Between neighbouring sheaves of a triple rope block stands a dividing board, which keeps each rope in its own slot.

Measure from the middle of the shell, X toward the tail.

- Outline flush with the outer boards: 218 mm long, 168 mm broad, sides of 170 mm radius, corners of 30 mm.
- A 24.8 mm pin passes at X = 9. It must not bear on this board.
- Four 8 mm rivets pass at X = ±90, Y = ±32.
- One face houses a steel strap, 45 × 6.5 mm, that slides in from the crown end. Its round tip is at X = 44. The strap lies 0.9 mm under the face and may wander 0.45 mm either way.
- Sheaves turn 0.75 mm from both faces; rope runs out past both long edges.
- Wooden spacers lie against both faces at the ends and close the slots, beyond X = −70 at the crown and X = 75 at the tail.
- The slots may be 25 mm apart at most, since a wider gap bends the pin more.
- It is clamped by the rivets and carries no hoisting load. It gets wet with salt water.
- 400 a year.

Only spacing and guarding are asked, so this is a plain ash board, grain lengthwise, routed from two sides and oiled.

Thickness follows from the strap. A 9 mm groove leaves 0.9 mm over the strap and 1.6 mm under it, both more than its 0.45 mm of wander. In a 19 mm board, 10 mm of wood remains behind the groove, and the slots stay well inside the 25 mm limit. The groove is open at the crown so that the strap can slide in, and its far end is round, as the cutter leaves it. It is 46.8 mm wide, which keeps 4.4 mm of wood beside the two rivet holes at the crown.

The pin hole is 25.5 mm, 0.7 mm over the pin, so the steel takes the load. Rope rubs both long edges, so both faces have a 2.5 mm chamfer there, dying out toward the ends.

The model, in FreeCAD:

```python
"""Partition."""

from math import asin, degrees, sqrt
import FreeCAD as App
import Part
from FreeCAD import Vector

LENGTH, BREADTH = 218, 168
SIDE_R, CORNER_R = 170, 30
PARTITION_T = 19
SLOT_CROWN = 70
EASE = 2.5  # chamfer on the slots' edges, dying out toward the spacers
RIVET_HOLE = 8.4
RIVET_X = 90
RIVET_Y = 32
PIN_X = 9  # toward the tail, so that the rope passes at the crown only
BOARD_HOLE = 25.5
STRAP_T, STRAP_W, STRAP_END = 6.5, 45, 35
IRON_PLAY = 0.9
OUTER_PLAY = 1.25  # the groove is deeper than the strap by twice this
CROWN = -LENGTH / 2
SIDE_C = SIDE_R - BREADTH / 2  # from the middle to the centre of a side's arc
SLOT_Y = sqrt(SIDE_R**2 - SLOT_CROWN**2) - SIDE_C  # half the breadth at the slot's end
EASE_SAG = BREADTH / 2 - EASE - SLOT_Y
EASE_R = (SLOT_CROWN**2 + EASE_SAG**2) / (2 * EASE_SAG)
GROOVE_DEPTH = STRAP_T + 2 * OUTER_PLAY
FORK_TIP = PIN_X + STRAP_END
RIVETS = [(a * RIVET_X, b * RIVET_Y) for a in (-1, 1) for b in (-1, 1)]


def oval(thickness):
    """The shell's outline, extruded: two long arcs and blunt ends."""
    x = LENGTH / 2
    y = sqrt(SIDE_R**2 - x**2) - SIDE_C
    a, b, c, d = Vector(-x, -y, 0), Vector(x, -y, 0), Vector(x, y, 0), Vector(-x, y, 0)
    outline = Part.Wire([
        Part.Arc(a, Vector(0, -BREADTH / 2, 0), b).toShape(),
        Part.LineSegment(b, c).toShape(),
        Part.Arc(c, Vector(0, BREADTH / 2, 0), d).toShape(),
        Part.LineSegment(d, a).toShape(),
    ])
    solid = Part.Face(outline).extrude(Vector(0, 0, thickness))
    corners = [e for e in solid.Edges if e.BoundBox.ZLength > thickness / 2]
    return solid.makeFillet(CORNER_R, corners)


def strap_groove():
    # Open toward the crown, so that the strap slides in
    start, end = CROWN - STRAP_W, FORK_TIP + IRON_PLAY
    r = STRAP_W / 2 + IRON_PLAY
    a, b = Vector(start, -r, 0), Vector(end - r, -r, 0)
    c, d = Vector(end - r, r, 0), Vector(start, r, 0)
    outline = Part.Wire([
        Part.LineSegment(a, b).toShape(),
        Part.Arc(b, Vector(end, 0, 0), c).toShape(),
        Part.LineSegment(c, d).toShape(),
        Part.LineSegment(d, a).toShape(),
    ])
    return Part.Face(outline).extrude(Vector(0, 0, GROOVE_DEPTH))


def eased_edges():
    """What the chamfers take off both long edges of a face at z = 0."""
    y = BREADTH / 2 - EASE
    centre = Vector(0, y - EASE_R, 0)
    axis = Vector(0, 0, 1)
    arc = degrees(asin(LENGTH / 2 / EASE_R))
    profile = Part.makePolygon([
        Vector(0, y - 1, -1),
        Vector(0, y + 2 * EASE, -1),
        Vector(0, y + 2 * EASE, 2 * EASE),
        Vector(0, y - 1, -1),
    ])
    side = Part.Face(profile).revolve(centre, axis, 2 * arc).rotated(centre, axis, -arc)
    return [side, side.rotated(Vector(0, 0, 0), axis, 180)]


def board(thickness):
    """What this board shares with the outer boards. The grooved face is z = 0."""
    holes = [Part.makeCylinder(BOARD_HOLE / 2, thickness, Vector(PIN_X, 0, 0))]
    holes += [Part.makeCylinder(RIVET_HOLE / 2, thickness, Vector(x, y, 0)) for x, y in RIVETS]
    return oval(thickness).cut(strap_groove()).cut(eased_edges()).cut(holes)


partition = board(PARTITION_T).cut([
    side.rotated(Vector(0, 0, 0), Vector(1, 0, 0), 180).translated(Vector(0, 0, PARTITION_T))
    for side in eased_edges()
])

result = partition
Part.show(result)
```
